- Closes a vacuum vessel and carries its two valves, inlet and outlet.
- Datum: sealing face, facing down, and the central axis.
- CF40 joint: 69 to 70 mm outside, 12.7 thick; six 6.7 holes on 58.7; recess 48.3, floor 1.2 deep; knife edge 41.9 across at 0.65 deep, outer slope 20°.
- Each valve has a round foot, 9.5 diameter and 14.5 long, that enters from the top. The feet are 9.6 either side of the axis and are welded from the underside.
- The valve bodies cover 38.2 x 19 of the top. Their stems run outward along the line of the feet, low over the rim, where nuts would foul them.
- Coupled backwards, the vessel floods the gas line; the user must see the direction.
- 100 a year; no face-grooving tool on the lathe.

One face is set by the CF40 standard and the other by the valves. The lid is turned from 304L bar to 69.5 mm, then drilled and milled. Both knife flanks are ground, since the lathe cannot groove a face.

Two plain 9.6 holes take the valve feet. The metal there is 11.5 thick, so a 14.5 foot stands 3 mm proud underneath, where a torch can reach all round it.

The bolt holes start at right angles to the line of the valves, so no nut lies under a stem.

The flow direction is an arrow engraved in the top, 17.5 long and 0.3 deep, from inlet to outlet. It lies 16 mm off centre, clear of both the valve bodies and the bolt washers. A fine groove, 0.8 wide and 0.3 deep, runs round the rim.

CAD program (build123d, mm):

```python
"""Lid."""

from math import radians, tan
from build123d import *

FLANGE_T = 12.7
BOLT_CIRCLE, BOLT_HOLE, BOLTS = 58.7, 6.7, 6
RECESS_D, FLOOR_DEPTH = 48.3, 1.2
KNIFE_D, KNIFE_DEPTH, KNIFE_SLOPE, KNIFE_BACK = 41.9, 0.65, 20, 70  # both flanks are ground, not turned
KNIFE_FOOT_D = KNIFE_D - 2 * (FLOOR_DEPTH - KNIFE_DEPTH) / tan(radians(KNIFE_BACK))
RECESS_DEPTH = KNIFE_DEPTH + (RECESS_D - KNIFE_D) / 2 * tan(radians(KNIFE_SLOPE))
RIM_CHAMFER, EDGE = 0.6, 0.3
LID_D = 69.5
LID_GROOVE_W, LID_GROOVE_DEPTH = 0.8, 0.3
LID_PORT_D = 9.6
ARROW_Y, ARROW_L, ARROW_BARB, ARROW_W, ARROW_DEPTH = 16, 16, 3, 1.5, 0.3  # points from the inlet to the outlet
BLOCK_W = 19
BLOCK_GAP = 0.2
PORT_X = (BLOCK_W + BLOCK_GAP) / 2
DOWN = (Align.CENTER, Align.CENTER, Align.MAX)
bolt_places = PolarLocations(BOLT_CIRCLE / 2, BOLTS, start_angle=90).locations


def turned(*outline):
    """A solid of revolution about z, from (diameter, z) corners."""
    with BuildPart(mode=Mode.PRIVATE) as part:
        with BuildSketch(Plane.XZ):
            Polygon(*[(d / 2, z) for d, z in outline], align=None)
        revolve(axis=Axis.Z)
    return part.part


def sleeve(outside, bore, length):
    with BuildPart(mode=Mode.PRIVATE) as part:
        with BuildSketch():
            Circle(outside / 2)
            Circle(bore / 2, mode=Mode.SUBTRACT)
        extrude(amount=length)
    return part.part


KNIFE = [(RECESS_D, -RECESS_DEPTH), (KNIFE_D, -KNIFE_DEPTH), (KNIFE_FOOT_D, -FLOOR_DEPTH)]


def cf40_blank(outside):
    """A blank CF40 flange, its sealing face up at z = 0."""
    with BuildPart(mode=Mode.PRIVATE) as flange:
        Cylinder(outside / 2, FLANGE_T, align=DOWN)
        chamfer(flange.edges().filter_by(GeomType.CIRCLE), RIM_CHAMFER)
        add(turned((0, 0), (RECESS_D, 0), *KNIFE, (0, -FLOOR_DEPTH)), mode=Mode.SUBTRACT)
        with Locations(Plane.XY, Plane.XY.offset(-FLANGE_T).rotated((180, 0, 0))), Locations(*bolt_places):
            CounterSinkHole(BOLT_HOLE / 2, BOLT_HOLE / 2 + EDGE, FLANGE_T / 2, 90)
    return flange.part


ARROW_POINT = (ARROW_L / 2, ARROW_Y)
ARROW_ENDS = [(-ARROW_L / 2, ARROW_Y), *[(ARROW_L / 2 - ARROW_BARB, ARROW_Y + side * ARROW_BARB) for side in (-1, 1)]]

with BuildPart() as lid:
    add(cf40_blank(LID_D))
    with Locations((0, 0, -(FLANGE_T + LID_GROOVE_W) / 2)):
        add(sleeve(LID_D + 1, LID_D - 2 * LID_GROOVE_DEPTH, LID_GROOVE_W), mode=Mode.SUBTRACT)
    with Locations((-PORT_X, 0), (PORT_X, 0)):
        Hole(LID_PORT_D / 2)
    with BuildSketch(Plane((0, 0, -FLANGE_T), x_dir=(1, 0, 0), z_dir=(0, 0, -1))):
        for end in ARROW_ENDS:
            SlotCenterPoint((Vector(end) + Vector(ARROW_POINT)) / 2, end, ARROW_W)
    extrude(amount=-ARROW_DEPTH, mode=Mode.SUBTRACT)

result = lid.part
```
